Sixteen arm roots of a cargo drone are each held by two clamps between an upper and a lower deck. Design the clamp's outer half, the same for both decks.
- Datum: the arm's axis. The sleeve to be gripped is 33 mm in outside diameter.
- The inner half ends 0.5 mm short of the axis, is 52 mm wide and 12 mm long, and has M4 threads 21 mm to each side.
- The deck, a 2 mm plate, lies 20 mm from the axis. Its M4 screws, 12 mm to each side, reach 6 mm into this part.
- The clamp screws are M4 x 20 with cylindrical heads, 7 mm across and 4 mm high. They must be tightened with the deck in place, through 5 mm holes over them.
- The sleeve pushes toward the deck with up to 1.04 kN.
- Under six of the eight arm pairs a landing leg hangs on the deck's screws. A hard sideways landing can pull about 2.3 kN on one screw.
- 640 a year.

The cap is a milled block of 6061, 52 mm wide and 12 mm long like the half below it. It starts 0.5 mm beyond the axis, so a 1 mm gap stays between the halves and the screws clamp the sleeve, not each other.

The screw heads sit in 7.5 mm counterbores, on seats 12 mm from the axis. That puts the heads 4 mm under the deck: a key reaches them through the deck's holes, and they can't fall out. The screws go 7.5 mm into the lower half.

The deck's holes are tapped right through to the bore, which gives 8.7 mm of thread on their axis and 6.9 mm on the side toward the crown, for the 6 mm needed, and no blind holes to clean. A screw 2 mm longer would press on the sleeve. A leg's 2.3 kN shears those 6 mm with about 2,300 / (π x 4 x 6) = 31 MPa.

The weak place is the crown over the bore, only 3.5 mm thick. The deck lies on it and is screwed to it on both sides, but this spot needs a pull test at full load.

The part in CadQuery (millimetres):

```python
"""Clamp cap."""

import cadquery as cq

CLEAR = {2.5: 2.9, 3: 3.4, 4: 4.5, 8: 9}  # clearance holes for M2.5 to M8; every screw that stays in metal is set with thread locker
POST_W = 52
POST_T = 12
CAP_H = 20
SPLIT = 0.5
CLAMP_SCREW_Y = 21
CLAMP_SEAT = 12
CLAMP_SINK_D = 7.5
DECK_SCREW_Y = 12
LINER_D = 33


cap = (
    cq.Workplane("XY")
    .moveTo(0, (CAP_H + SPLIT) / 2)
    .rect(POST_W, CAP_H - SPLIT)
    .extrude(POST_T / 2, both=True)
    .moveTo(0, 0)
    .circle(LINER_D / 2)
    .cutThruAll()
    .copyWorkplane(cq.Workplane("ZX", origin=(0, CAP_H, 0)))
    .pushPoints([(0, x * CLAMP_SCREW_Y) for x in (-1, 1)])
    .cboreHole(CLEAR[4], CLAMP_SINK_D, CAP_H - CLAMP_SEAT)
    .pushPoints([(0, x * DECK_SCREW_Y) for x in (-1, 1)])
    .hole(4)
)

result = cap
```
